In a prosthetic knee, a damper's rod pushes on a crank pin. This part joins the two.

Requirements, from the pin's axis:
- The pin is 8 mm in diameter and turns in a pressed-in bush, 10 mm outside and 12 mm long.
- The rod's end face, 9 mm in diameter, lies 19 mm below. An M6 x 1 stud 9 mm long stands on it.
- The crank is a fork with a slot 12.3 mm wide. The slot's flat floor passes 8.65 mm in front of the pin when the knee is straight, and turns away from the rod as the knee bends through 125°.
- Load: 6.1 kN of push, with a lighter pull in each swing.
- Open to dust and damp, -10 to +60 °C.
- 5,000 a year.

The slot and its floor set the outside. The eye is 12 mm thick, which leaves 0.15 mm a side, and its round end has a radius of 8 mm, which clears the floor by 0.65 mm. That leaves a 3 mm wall round the bush.

I mill it from 7075 plate: one profile, one cross bore and one tapped hole. The rod's face presses on a ring between 6 and 9 mm diameter, so 6.1 kN makes about 174 MPa, which 7075 bears and a soft alloy might not. The shank is 12 mm square, and radii of 6 mm blend it into the round end, so that there is no notch where the section changes.

The thread runs 14 mm, right into the bush's bore. The tap therefore has no blind bottom to meet, and the 9 mm stud cannot reach the bush.

The part in CadQuery (millimetres):

```python
"""Rod eye."""

import math
import cadquery as cq


def leg_of(hypotenuse, side):
    return math.sqrt(hypotenuse**2 - side**2)


EYE_R = 8
EYE_WIDTH = 12
ROD_THREAD = 6
EYE_LENGTH = 19
BUSH_D = 10

half, blend = EYE_WIDTH / 2, 6
drop = leg_of(EYE_R + blend, half + blend)
x, z = (v * EYE_R / (EYE_R + blend) for v in (half + blend, -drop))

eye = (
    cq.Workplane("XZ")
    .moveTo(-half, -EYE_LENGTH)
    .lineTo(half, -EYE_LENGTH)
    .lineTo(half, -drop)
    .tangentArcPoint((x, z), relative=False)
    .threePointArc((0, EYE_R), (-x, z))
    .tangentArcPoint((-half, -drop), relative=False)
    .close()
    .moveTo(0, 0)
    .circle(BUSH_D / 2)
    .extrude(EYE_WIDTH / 2, both=True)
)

rod_hole = (
    cq.Workplane("XY", origin=(0, 0, -EYE_LENGTH))
    .circle(ROD_THREAD / 2)
    .extrude(EYE_LENGTH)
)

result = eye.cut(rod_hole)
```
